Design the small pulley that goes on the motor of a band-driven classroom car, 10,000 a year.

The motor has a 2 mm steel shaft that stands 8.1 mm out of its nose boss. The band's middle plane must lie 9 mm from that boss, and the pulley has to keep 1.5 mm clear of it. The pulley is pushed on by hand and turns at up to about 15,000 rpm, passing 2 mN m at most.

The band is rubber, 1.5 mm wide and 1.2 mm thick, at 0.34 N of tension in each run. On the driven pulley the middle of its thickness runs at 29.7 mm diameter; the reduction should be about 4.8, counted at mid-thickness.

For a reduction of 4.8 the middle of the band's thickness must run at 6.2 mm, so its inner face rides at 5 mm. The rim is 7 mm across and 4.4 mm wide, with a vee groove whose flanks lean 22 degrees. The band wedges on them, clear of the groove's floor.

The shaft ends 0.9 mm short of the band's plane, so a pulley no longer than its rim would take only 1.3 mm of shaft. A 5 mm hub therefore reaches 7.5 mm toward the motor and takes 6.6 mm of shaft, leaving the 1.5 mm gap. The band's 0.68 N acts just beyond the shaft's end, a moment of only 0.6 N mm on the plastic.

The pulley is moulded in polypropylene, with split slides for the groove. Four crush ribs, 0.3 mm wide, stand in to 1.8 mm and grip the shaft. Between them the bore is relieved to 2.3 mm, which leaves about 0.75 mm of wall under the groove, the thinnest place.

The model, in OpenSCAD:

```openscad
// Motor pulley. z runs from the middle of the groove toward the motor, whose nose boss lies at z = 9.

$fn = 96;
eps = 0.01;

// a hub's crush ribs stand this much under its shaft's size, and its bore this much over
PRESS = 0.2;
BORE_RELIEF = 0.3;
SHAFT_RIBS = [4, 0.3];  // count, width
DRAFT = 1;
FINE_DRAFT = 0.5;
ROOT_R = 0.4;  // at the groove's floor and the hub's foot
BAND_W = 1.5;
// the band bears on the vee's flanks, clear of its floor
GROOVE_ANGLE = 22;
GROOVE_UNDER = 0.6;
WEDGED = 0.05;
PULLEY_W = 4.4;
SMALL_D = 7;
SMALL_RIDE = 5;
SMALL_HUB = 5;
SMALL_HUB_OUT = 7.5;
SMALL_LEAD_IN = 0.3;
SHAFT_D = 2;

face = PULLEY_W / 2;

function lean(height, angle = DRAFT) = height * tan(angle);

// The corners of a press-fit bore from z0 to z1, with a lead-in at each end.
function bore_wall(shaft, z0, z1, lead_in) =
    let (r = (shaft - PRESS) / 2, way = z1 > z0 ? lead_in : -lead_in)
    [[r + lead_in, z0], [r, z0 + way], [r, z1 - way], [r + lead_in, z1]];

// Half the vee's width at diameter d, where the band rides at ride_d.
function flank(ride_d, d) = BAND_W / 2 - WEDGED + lean((d - ride_d) / 2, GROOVE_ANGLE);

// The corners of a pulley's vee rim, from its -z face to its +z one.
function groove(ride_d, outer_d) =
    let (
        root_d = ride_d - 2 * GROOVE_UNDER,
        floor_z = flank(ride_d, root_d),
        mouth = flank(ride_d, outer_d)
    )
    [[outer_d / 2, -PULLEY_W / 2], [outer_d / 2, -mouth], [root_d / 2, -floor_z],
     [root_d / 2, floor_z], [outer_d / 2, mouth], [outer_d / 2, PULLEY_W / 2]];

// What is cored out of a press-fit bore to leave crush ribs, which take up the shaft's tolerance and spare the hub.
module between_ribs(z0, z1, shaft, count, width) {
    r = (shaft + BORE_RELIEF) / 2;
    h = z1 - z0;
    difference() {
        translate([0, 0, z0])
            cylinder(h = h, r1 = r, r2 = r - lean(h, FINE_DRAFT));
        for (i = [0 : count - 1])
            rotate([0, 0, i * 360 / count])
                translate([shaft / 2, 0, (z0 + z1) / 2])
                    cube([shaft / 4, width, h + 2 * eps], center = true);
    }
}

module profile() {
    // rounds the inner corners only
    offset(r = -ROOT_R) offset(delta = ROOT_R)
        polygon(concat(
            groove(SMALL_RIDE, SMALL_D),
            [[SMALL_HUB / 2, face],
             [SMALL_HUB / 2 - lean(SMALL_HUB_OUT - face), SMALL_HUB_OUT]],
            bore_wall(SHAFT_D, SMALL_HUB_OUT, -face, SMALL_LEAD_IN)
        ));
}

module pulley() {
    difference() {
        rotate_extrude() profile();
        between_ribs(-face, SMALL_HUB_OUT, SHAFT_D, SHAFT_RIBS[0], SHAFT_RIBS[1]);
    }
}

pulley();
```
